A robot's cable harness climbs from the floor of its column into the hub of the swinging lower arm. Just below the hub it has to be held still. This part carries the clamp there.

Origin: the middle of four flat bosses on the column's floor, level with their tops; x points forward.

- The bosses have M8 threads at x = ±20, y = ±22 mm.
- The clamp block sits on an upright face at x = 109 that looks backward. Its centre is at y = −52, z = 203, and the cables run vertically through it.
- Two M6 screws, 52 mm apart and level with each other, go through the block from the rear.
- The arm sweeps past overhead. Stay below z = 245.
- As the arm moves, the harness tugs at the clamp with up to 200 N in any direction.

The clamp stands forward of the bosses, to one side and about 200 mm up. One strip of sheet reaches it with two bends: a flat foot, a sloping middle and an upright end. Its 128 mm width covers both the foot's screws and the clamp's, so no sideways jog is needed.

I use 6 mm S235, laser-cut and bent at 54° and 36°, with a 9 mm inner radius. A 200 N tug at 200 mm height bends the foot with 40 N m. The screws hold the foot near one edge, so I count only the 76 mm of width that lie evenly about them. Less the two screw holes, 58 mm remain: 58 × 6² / 6 = 348 mm³, or 115 MPa. That is half the 235 MPa at which S235 yields.

The same thickness gives the clamp's M6 screws six full turns of thread, so they are tapped into the sheet and need no nuts in a place that is hard to reach. The upright ends at 220 mm, 17 mm above the clamp's centre and 25 mm below the limit.

Laser cutting leaves sharp edges all round, and hands reach past them to lay in the harness and close the clamp. So the strip's edges are broken by 0.25 mm along both sides and at both ends, before it is painted. The edges of the holes lie under screw heads, bosses and clamp, or close round the clamp's screws.

The model, in build123d:

```python
"""Cable bridge, drawn in the column's frame: the brief's origin lies at (260, 80, 545) here, and the axes point the same way."""

import math
from dataclasses import dataclass
from build123d import *

BRUSHED = 0.25  # the break on a sheet's cut edges
ROUGH_BREAK = 1.5
PITCH = {3: 0.5, 4: 0.7, 5: 0.8, 6: 1, 8: 1.25, 10: 1.5, 12: 1.75, 16: 2, 20: 2.5, 24: 3}
CLEAR = {3: 3.4, 4: 4.5, 5: 5.8, 6: 6.6, 8: 9, 10: 11, 12: 13.5, 16: 17.5, 20: 22, 24: 26}


def facing(way, x=0, y=0, z=0):
    """The plane through a point that looks along one of the piece's axes."""
    normal = [(way[1] == axis) * int(way[0] + "1") for axis in "XYZ"]
    return Plane((x, y, z), x_dir=(0, 1, 0) if way[1] == "X" else (1, 0, 0), z_dir=normal)


def polar(radius, angle):
    return radius * math.cos(math.radians(angle)), radius * math.sin(math.radians(angle))


def pair(spacing):
    return [(-spacing / 2, 0), (spacing / 2, 0)]


def grid(xs, ys):
    return [(x, y) for y in ys for x in xs]


SIDE = facing("-Y")  # side views: x and z


@dataclass(frozen=True)
class Holes:
    """Drilled, tapped or reamed holes into a face; sink is a counterbore (d, depth), above the metal that stands over the face."""

    on: Plane
    spots: list
    d: float
    depth: float
    kind: str = "drill"
    sink: tuple = None
    above: float = 0
    fine: float = None

    @property
    def pitch(self):
        return self.fine or PITCH[self.d]

    @property
    def drilled(self):
        """Diameter and depth of the drill."""
        if self.kind == "tap":
            return round(self.d - self.pitch + 0.01, 1), self.depth + 3 * self.pitch
        return self.d - (0.5 if self.d > 13 else 0.2) * (self.kind == "ream"), self.depth

    def places(self, lift=0):
        return [self.on.location * Pos(x, y, lift) for x, y in self.spots]

    def profile(self):
        (d, depth), top = self.drilled, self.above + 0.5
        mouth = [(self.sink[0] / 2, top), (self.sink[0] / 2, -self.sink[1]), (self.d / 2, -self.sink[1])] if self.sink else [(self.d / 2, top)]
        floor = dict.fromkeys([(self.d / 2, -self.depth), (d / 2, -self.depth), (d / 2, -depth)])
        return [(0, top), *mouth, *floor, (0, -depth - 0.3 * d)]


@dataclass(frozen=True)
class Rim:
    """The chamfer on a face's round edge: round its outside, or inside at the mouths of holes; it sweeps from the plane's x axis."""

    on: Plane
    d: float
    size: float = ROUGH_BREAK
    inside: bool = False
    spots: tuple = ((0, 0),)
    sweep: float = 360
    places = Holes.places

    def profile(self):
        r, way = self.d / 2, -1 if self.inside else 1
        return [(r - way * (self.size + 0.5), 0.5), (r + way * 2, 0.5), (r + way * 2, -self.size - 2)]


def passing(tapped, on, depth, **more):
    """Clearance holes for the screws of a tapped pattern."""
    return Holes(on, tapped.spots, CLEAR[tapped.d], depth + 1, **more)


def outline(points, on=Plane.XY):
    """A sketch through corners (x, y) or rounded corners (x, y, radius)."""
    with BuildSketch(on) as sketch:
        Polygon(*[p[:2] for p in points], align=None)
        for x, y, radius in (p for p in points if len(p) > 2):
            fillet(sketch.vertices().sort_by_distance((x, y, 0))[0], radius)
    return sketch.sketch


def slab(points, z0, z1, on=Plane.XY, mode=Mode.ADD, shape=outline):
    """Extrudes an outline between two heights over a plane."""
    extrude(shape(points, on.offset(z0)), z1 - z0, dir=on.z_dir, mode=mode)


def revolved(profile, on=Plane.XY, mode=Mode.ADD, sweep=360):
    """Revolves a profile (radius, height) about a plane's normal."""
    revolve(outline(profile, Plane(on.origin, x_dir=on.x_dir, z_dir=-on.y_dir)), Axis(on.origin, on.z_dir), sweep, mode=mode)


def machine(*cuts):
    """Cuts seats and hole patterns into the piece in hand."""
    for cut in cuts:
        with BuildPart(mode=Mode.PRIVATE) as tool:
            revolved(cut.profile(), sweep=cut.sweep if isinstance(cut, Rim) else 360)
        with Locations(*cut.places()):
            add(tool.part, mode=Mode.SUBTRACT)


@dataclass(frozen=True)
class Folded:
    """Sheet bent along y: the corners (x, z) of its middle line; the inner radius is one thickness and a half."""

    path: list
    thickness: float
    y0: float
    y1: float

    @property
    def radius(self):
        return 1.5 * self.thickness

    @property
    def ways(self):
        return [math.degrees(math.atan2(b[1] - a[1], b[0] - a[0])) for a, b in zip(self.path, self.path[1:])]

    @property
    def turns(self):
        return [0, *((b - a + 180) % 360 - 180 for a, b in zip(self.ways, self.ways[1:])), 0]


def fold(sheet):
    sides = []
    for hand in (1, -1):
        side = []
        for (x, z), way, turn in zip(sheet.path, sheet.ways[:1] + sheet.ways, sheet.turns):
            dx, dz = polar(hand * sheet.thickness / 2 / math.cos(math.radians(turn / 2)), way + turn / 2 + 90)
            side.append((x + dx, z + dz, sheet.radius + sheet.thickness * (turn * hand < 0))[: 3 if turn else 2])
        sides += side[::hand]
    slab(sides, -sheet.y1, -sheet.y0, SIDE)


def break_cut_edges(part):
    """A folded sheet is cut along its two sides and at its ends, which are the smallest of its other flat faces."""
    sides = part.faces().filter_by(Plane.XZ)
    ends = (part.faces().filter_by(GeomType.PLANE) - sides).sort_by(SortBy.AREA)[:2]
    chamfer(list({*sides.edges(), *ends.edges()}), BRUSHED)


@dataclass(frozen=True)
class Clamp:
    """A split block clamp DIN 3015 on z = 0, bored to suit its bundle, which runs along y"""

    bore: float
    spacing: float
    height: float

    def holes(self, on, depth=16, **more):
        return Holes(on, pair(self.spacing), 6, depth, "tap", **more)


ARM_CLAMP = Clamp(26, 52, 58)
PAD_TOP = 545
BRIDGE_HOLES = Holes(facing("+Z", z=PAD_TOP), grid((240, 280), (58, 102)), 8, 16, "tap")
BRIDGE = Folded([(225, PAD_TOP + 3), (303, PAD_TOP + 3), (372, 642), (372, 765)], 6, -10, 118)  # it ends under the sweep of the arm
HUB_CLAMP = facing("-X", 369, 28, 748)
BRIDGE_CUTS = [passing(BRIDGE_HOLES, BRIDGE_HOLES.on.offset(BRIDGE.thickness), BRIDGE.thickness), ARM_CLAMP.holes(HUB_CLAMP, 8)]


def on(frame, plane, z=0):
    return frame * plane.location * Pos(0, 0, z)


with BuildPart() as part:
    fold(BRIDGE)
    break_cut_edges(part)
    machine(*BRIDGE_CUTS)

result = part.part
```
